The moving member of an outdoor actuator joins a nut inside the tube to a flap's clevis. It slides 50 mm through a guide and seal. Heights count from its foot, which rests on the nut.

- Flap end: 6 mm clevis pin, centre at 100 mm, in a fork 20 mm wide.
- Nut: male thread M15 x 1, 21 mm long, starting at a fixed angle. Pockets for two M3 set screws at 4 and 11 mm, square to the pin, keep the pin in line.
- Guide bore 18.2 mm; O-ring 18 x 1.5, which bears between 37 and 92 mm and is pushed on over the flap end.
- A lead screw that turns in place runs up inside. Its tip is 13.7 mm across and reaches 89.1 mm.
- 2,300 N, push or pull, along the axis.
- Rain, dust, -20 to 60 °C.
- 50,000 a year.

Most of this rod is a sleeve over the lead screw, and only its end is solid. I turn it from 6061-T6 bar and anodise it, since it slides through a seal and stands in the rain.

The outside is 18 mm, to suit guide, seal and fork. A 14 mm bore clears the screw's tip and leaves 2 mm of wall. It is 90 mm deep, 0.9 mm more than the tip needs. The drill's point ends 2.7 mm below the pin hole, so rain in the eye cannot get inside.

The weakest section is at the M15 thread and a set screw's hole, with 73 mm²: 2,300 / 73 = 31 MPa. The thread is 23 mm deep for a 21 mm nut, so the foot seats first. Pin and set-screw holes are drilled to suit the thread's start; otherwise the eye would stop at any angle.

The O-ring has to pass the end and the eye. A 15° lead-in keeps the end from cutting it, and countersinks 8.2 mm across do the same for the eye. They are this wide because the round surface lies 0.55 mm lower at the hole's sides. A countersink 6.8 mm across would be only 5.7 mm there, inside the 6.2 mm hole, and leave the edge sharp; these take 0.3 mm off the sides too.

The part in CadQuery (millimetres):

```python
"""Rod."""

from math import radians, tan
import cadquery as cq

PIN_HOLE = 6.2  # for 6 mm clevis pins, ISO 2341
ROD_D, ROD_L, ROD_TIP = 18, 107.5, 7.5
ROD_LEAD, EYE_CHAMFER = (0.4, 1.5), 1  # the seal slides on over these
ROD_THREAD, ROD_PITCH, ROD_BORE_L, ROD_TAP = 15, 1, 90, 23  # M15 x 1
SET_D = 3
SET_Z = (4, 11)


def turned(profile):
    """Revolves an outline of (radius, z) about z."""
    return cq.Workplane("XZ").polyline(profile).close().revolve(360, (0, 0, 0), (0, 1, 0))


r, bore = ROD_D / 2, (ROD_THREAD - ROD_PITCH) / 2
rod = turned([(ROD_THREAD / 2, 0), (r - 0.3, 0), (r, 0.3), (r, ROD_L - ROD_LEAD[1]), (r - ROD_LEAD[0], ROD_L), (0, ROD_L),
              (0, ROD_BORE_L + bore / tan(radians(59))), (bore, ROD_BORE_L), (bore, ROD_TAP), (ROD_THREAD / 2, ROD_TAP)])
rod = rod.cut(
    cq.Workplane("XZ", origin=(0, 0, ROD_L - ROD_TIP)).circle(PIN_HOLE / 2).extrude(ROD_D, both=True)
)
for side in (1, -1):
    eye = cq.Solid.makeCone(
        PIN_HOLE / 2 + EYE_CHAMFER - 2, PIN_HOLE / 2 + EYE_CHAMFER + 1, 3,
        pnt=cq.Vector(0, side * (r - 2), ROD_L - ROD_TIP), dir=cq.Vector(0, side, 0),
    )
    rod = rod.cut(cq.Workplane(obj=eye))
rod = rod.cut(
    cq.Workplane("YZ").pushPoints([(0, z) for z in SET_Z]).circle(SET_D / 2).extrude(-ROD_D)
)

result = rod
```
